Pressing this button in the grip of a pull-out handle unlocks both of its legs. Heights are from the grip's top surface, positive upward.
- Opening in the grip: 32.6 × 13.6 mm with 5.3 mm corners; the wall there is 2.5 mm thick.
- Under it lies a 3 mm steel wire, its axis at −9 mm. It runs straight across and turns down into the legs at 65 mm each side of the middle.
- Travel: 6 mm down, pushing the wire along. A spring under the wire's middle lifts both with about 4 N.
- The button must not come out of the opening, and should be easy to find by feel.
- Its lower edge is at −12 mm when it is up; stops in the grip meet it at −18 mm when pressed.
- Thumb force up to 50 N; rain, sun, sweaty hands. Yearly need: 3,000.

The thumb pushes in the middle, but the work is done in two legs 130 mm apart. So the button has a yoke: two arms, 7 mm wide and 130 mm from tip to tip, that lie along the wire and press on it right out to both bends.

A groove, open below, straddles the wire. The spring holds the wire up in it, so the two need no fastener. The groove is 3.2 mm wide at the wire and widens downward by 1° a side. Just 3 mm wide with upright sides, it would leave no play for the wire and no draft for the mould.

The cap is 32 × 13 mm, which leaves 0.3 mm a side in the opening, and it stands 1.5 mm proud so that a thumb finds it. Below the opening the body widens to 36 × 15 mm. That ledge stops 0.2 mm under the grip's wall and keeps the button in.

On its own, the button can jam. A full press takes its top to −4.5 mm, which is 2 mm below the underside of the grip's wall. Nothing on the button then keeps it from sliding along the wire, so it can catch under the wall and leave the legs unlocked. A taller cap is no cure: to stay in the opening it would have to stand about 5 mm proud, and the legs unlock after about 2.5 mm, so a hand closed round the grip would unlock them. So the grip's designer is asked for four ribs, one on each side of each arm. They stand 0.2 mm off the ends of the 36 mm body, reach to 0.5 mm from the arm and run from the wall down to −18 mm, so that the cap always meets its opening again. The button must not be made before the grip has them.

ABS, injection moulded, is strong enough here and gives a clean visible surface. Plain ABS fades and turns brittle in the sun, so the grade must be black and UV-stabilised. The cap is hollowed from below to even out its walls. Its outer sides have draft, and the mould parts at the open end, so it needs no slide.

CAD program (CadQuery, mm):

```python
"""Button, as it lies when up. z runs upward; the grip's top surface is at z = 668."""

import cadquery as cq

TUBE_X = 63
GRIP_WALL = 2.5
GRIP_TOP = 668
BUTTON = (32, 13)
WIRE_D = 3
WIRE_X = 2
WIRE_H = 659


def rounded(section):
    return cq.Sketch().rect(section[0], section[1]).vertices().fillet(section[2])


def drafted(shape, z, depth, taper):
    """Extrudes a sketch upward from height z, with draft."""
    return cq.Workplane("XY", origin=(0, 0, z)).placeSketch(shape).extrude(depth, taper=taper)


BUTTON_FOOT, BUTTON_LEDGE, BUTTON_TOP = WIRE_H - 3, GRIP_TOP - GRIP_WALL - 0.2, GRIP_TOP + 1.5
YOKE = (2 * (TUBE_X + WIRE_X), 7, 6.3)  # backs the wire and straddles both its corners
GROOVE_W = 3.3  # at its mouth; 1 degree of draft a side leaves 3.2 at the wire

button = (
    drafted(rounded((BUTTON[0] + 4, BUTTON[1] + 2, 4)), BUTTON_FOOT, BUTTON_LEDGE - BUTTON_FOOT, 1)
    .union(drafted(rounded((*BUTTON, 5)), BUTTON_LEDGE, BUTTON_TOP - BUTTON_LEDGE, 2))
    .faces(">Z")
    .edges()
    .fillet(1.2)
    .union(drafted(rounded((*YOKE[:2], 1)), BUTTON_FOOT, YOKE[2], 1))
    .cut(drafted(rounded((BUTTON[0] - 2, BUTTON[1] - 3, 3.5)), BUTTON_FOOT, BUTTON_TOP - BUTTON_FOOT - 2.2, 3))
    # the spring holds the wire in this groove
    .cut(drafted(rounded((YOKE[0] + 10, GROOVE_W, 1)), BUTTON_FOOT, WIRE_H + WIRE_D / 2 - BUTTON_FOOT, 1))
)

result = button
```
